We need an arm that carries the moving end of a flat band of cables and tubes beside a robot's track.

Take the carriage's side face as y = 0, its underside as z = 0, and x along the track from the arm's middle. The carriage plate is 12 mm thick, with two M4 threads in that face at x ±17, z 6. The band lies on the arm at z 67, under a plastic clamp 16 × 66 mm centred at y 41. The clamp's two M3 screws stand at y 14 and y 68 and reach 3.5 mm below the band's seat. Above the carriage, from z 12 up, stands the robot's round casing, 220 mm across and centred on x 70, y −105.

Allow 20 N from the band in any direction as the carriage runs back and forth. The air is clean and flows down past the arm, so no paint. 25 a year.

The arm has to rise 67 mm from the carriage's edge and then reach out under the clamp. A strip with one bend does both. It is laser-cut from 304 sheet, which needs no paint, and folded, so there is no tool to pay for.

The sheet is 3 mm thick so that it can be tapped: six turns of M3 hold the clamp's screws without nuts. The strip is 48 wide, which takes the two M4 holes 34 apart. The shelf runs out to 77 mm, past the clamp's end at 74.

The upright lies flat on the carriage's edge, and at this width it stays 5 mm clear of the casing. The worst pull is outward and down, square to the 73 mm between screws and clamp: 20 × 73 / ((48 − 9) × 3² / 6) = 25 MPa at the screw holes. The inside bend radius is 3 mm, equal to the sheet.

The part in build123d (millimetres):

```python
"""Cable arm. Carries the moving end of the band of lines, which rolls in its trough behind the track.

Drawn about the robot's axis, on the floor: the brief's zero point lies at x -100, y 105, z 240, with the axes the same way.
"""

import itertools
import math
from typing import NamedTuple
from build123d import *

X, Y, Z = Vector(1, 0, 0), Vector(0, 1, 0), Vector(0, 0, 1)
CUT = Mode.SUBTRACT
SKIN = 1.5  # stainless panels
PITCH = {2.5: 0.45, 3: 0.5, 4: 0.7, 5: 0.8, 6: 1, 8: 1.25, 10: 1.5}
CLEARANCE = {3: 3.4, 4: 4.5, 5: 5.5, 6: 6.6, 8: 9, 10: 11}
COUNTERBORE = {3: 6.5, 4: 8, 5: 10, 6: 11, 8: 15, 10: 18}
SCREW_NAMES = {"ISO4762": "Cap screw", "ISO7380": "Button screw", "ISO10642": "Countersunk screw", "ISO4026": "Set screw", "shoulder": "Shoulder screw"}
FORMING = {"TAPPING": "Tapping pan screw", "WOOD": "Tapping countersunk screw"}  # screws that form their thread in plastics
SUNK_HEAD = {"ISO10642": 1.12, "WOOD": 1}  # radius of a countersunk head, in diameters of its screw
SCREW_HEIGHT = 22
NUT_TOP = 24
DRIVE_HEIGHT = SCREW_HEIGHT + NUT_TOP
FRAME_FOOT = 122
HANDLER_TUBE = 60
ROBOT_X = -230  # where it stands on its track
ROBOT_PLATE = 12
BAND_Y = 146
BAND_RADIUS = 61
BAND_CLAMPS_X = (-100, 340)
BAND_SHEET = 3  # the floor and the arm, tapped for the band's clamps


def pm(half, middle=0):
    """The two places that lie half to each side of the middle."""
    return (middle - half, middle + half)


def grid(*axes):
    return list(itertools.product(*[a if isinstance(a, (tuple, list)) else [a] for a in axes]))


def turn_by(place, way):
    """A direction of a module, as it lies in the product."""
    return (place * Pos(way)).position - place.position


def outline(corners):
    """A face from corners (u, v) or (u, v, radius)."""
    spots, runs = [Vector(c[0], c[1]) for c in corners], []
    for k, corner in enumerate(corners):
        p, r = spots[k], corner[2] if len(corner) > 2 else 0
        a, b = (spots[k - 1] - p).normalized(), (spots[(k + 1) % len(spots)] - p).normalized()
        half = math.radians(a.get_angle(b)) / 2
        runs.append([p + a * (r / math.tan(half)), p + (a + b).normalized() * (r / math.sin(half) - r), p + b * (r / math.tan(half))] if r else [p])
    edges = []
    for run, following in zip(runs, runs[1:] + runs[:1]):
        if len(run) == 3:
            edges.append(Edge.make_three_point_arc(*run))
        if (run[-1] - following[0]).length > 1e-6:
            edges.append(Edge.make_line(run[-1], following[0]))
    return Face(Wire(edges))


def prism(axis, sketch, span, mode=Mode.ADD):
    """Extrudes a sketch, an outline or several outlines along an axis. They lie in (y, z) for X, (x, z) for Y and (x, y) for Z."""
    if isinstance(sketch, list):
        faces = [outline(corners) for corners in (sketch if isinstance(sketch[0], list) else [sketch])]
    else:
        faces = sketch.faces()
    place = Pos(axis * min(span)) * (Plane.YZ if axis == X else Plane.XZ if axis == Y else Plane.XY).location
    extrude([place * face for face in faces], amount=abs(span[1] - span[0]), dir=axis, mode=mode)


def folded(axis, line, span, t=SKIN):
    """Sheet that follows a line and lies to its left, with an inside radius of one thickness at each bend."""
    spots = [Vector(*p) for p in line]
    lefts = [Z.cross((b - a).normalized()) for a, b in zip(spots, spots[1:])]
    near, far = [], []
    for p, a, b in zip(spots, lefts[:1] + lefts, lefts + lefts[-1:]):
        q, turn = p + (a + b) * (t / (1 + a.dot(b))), a.cross(b).Z
        radii = (0, 0) if abs(turn) < 1e-6 else (2 * t, t) if turn > 0 else (t, 2 * t)
        near.append((p.X, p.Y, radii[0]))
        far.append((q.X, q.Y, radii[1]))
    prism(axis, near + far[::-1], span)


class Screws(NamedTuple):
    """Screws of one size. Each spot is a point on the face of the tapped piece, and the way in which the shank points."""

    standard: str
    d: int
    length: int
    grip: float  # from that face back to the head's seat
    sunk: float  # depth of the counterbore
    spots: list

    @property
    def name(self):
        if self.standard in FORMING:
            return f"{FORMING[self.standard]} {self.d}x{self.length}"
        return f"{SCREW_NAMES[self.standard]} M{self.d}x{self.length}"

    @property
    def depth(self):
        return self.length - self.grip + 3 * PITCH[self.d]

    def at(self, *places):
        return self._replace(spots=[((place * Pos(p)).position, turn_by(place, way)) for place in places for p, way in self.spots])

    def mirrored(self, axis):
        """These screws and their mirror image across the plane square to the axis."""
        return self._replace(spots=self.spots + [tuple(v - axis * (2 * v.dot(axis)) for v in spot) for spot in self.spots])


def cap(d, length, grip, way, points, sunk=0, standard="ISO4762"):
    return Screws(standard, d, length, grip, sunk, [(Vector(p), Vector(way)) for p in points])


def button(d, length, grip, way, points, sunk=0):
    return cap(d, length, grip, way, points, sunk, "ISO7380")


def clear(*patterns):
    """Clearance holes for these screws, with their counterbores or countersinks."""
    for s in patterns:
        seats = [Plane(origin=p - way * s.grip, z_dir=way) for p, way in s.spots]
        add([Solid.make_cylinder(CLEARANCE[s.d] / 2, s.grip + 1, at.offset(-0.5)) for at in seats], mode=CUT)
        if s.sunk:
            add([Solid.make_cylinder(COUNTERBORE[s.d] / 2, s.sunk, at.offset(-s.sunk)) for at in seats], mode=CUT)
        if rim := SUNK_HEAD.get(s.standard):
            add([Solid.make_cone(rim * s.d, s.d / 2, (rim - 0.5) * s.d, at) for at in seats], mode=CUT)


def tap(*patterns, depth=None):
    """Tapped holes for those of these screws that go into the piece."""
    add([Solid.make_cylinder(s.d / 2, depth or s.depth, Plane(origin=p, z_dir=way)) for s in patterns for p, way in s.spots], mode=CUT)


CARRIAGE = Pos(ROBOT_X, 0, 0)
FLOOR_Z = FRAME_FOOT + HANDLER_TUBE
TRACK_Z = FLOOR_Z + ROBOT_PLATE
CARRIAGE_Z = TRACK_Z + DRIVE_HEIGHT
BAND_Z = (FLOOR_Z + BAND_SHEET, FLOOR_Z + BAND_SHEET + 2 * BAND_RADIUS)
BAND_CLAMPS = [CARRIAGE * Pos(BAND_CLAMPS_X[0], BAND_Y, BAND_Z[1]), Pos(BAND_CLAMPS_X[1], BAND_Y, BAND_Z[0])]
BAND_CLAMP_SCREWS = cap(3, 10, 6.5, -Z, grid(0, pm(27), 0), sunk=2.5)
CARRIAGE_HALF = 105
CABLE_ARM_SCREWS = button(4, 8, BAND_SHEET, -Y, grid(pm(17, BAND_CLAMPS_X[0]), CARRIAGE_HALF, CARRIAGE_Z + ROBOT_PLATE / 2))

with BuildPart() as arm:
    back = CARRIAGE_HALF
    folded(X, [(BAND_Y + 36, BAND_Z[1]), (back, BAND_Z[1]), (back, CARRIAGE_Z)], pm(24, BAND_CLAMPS_X[0]), BAND_SHEET)
    clear(CABLE_ARM_SCREWS)
    tap(BAND_CLAMP_SCREWS.at(CARRIAGE.inverse() * BAND_CLAMPS[0]))

result = arm.part
```
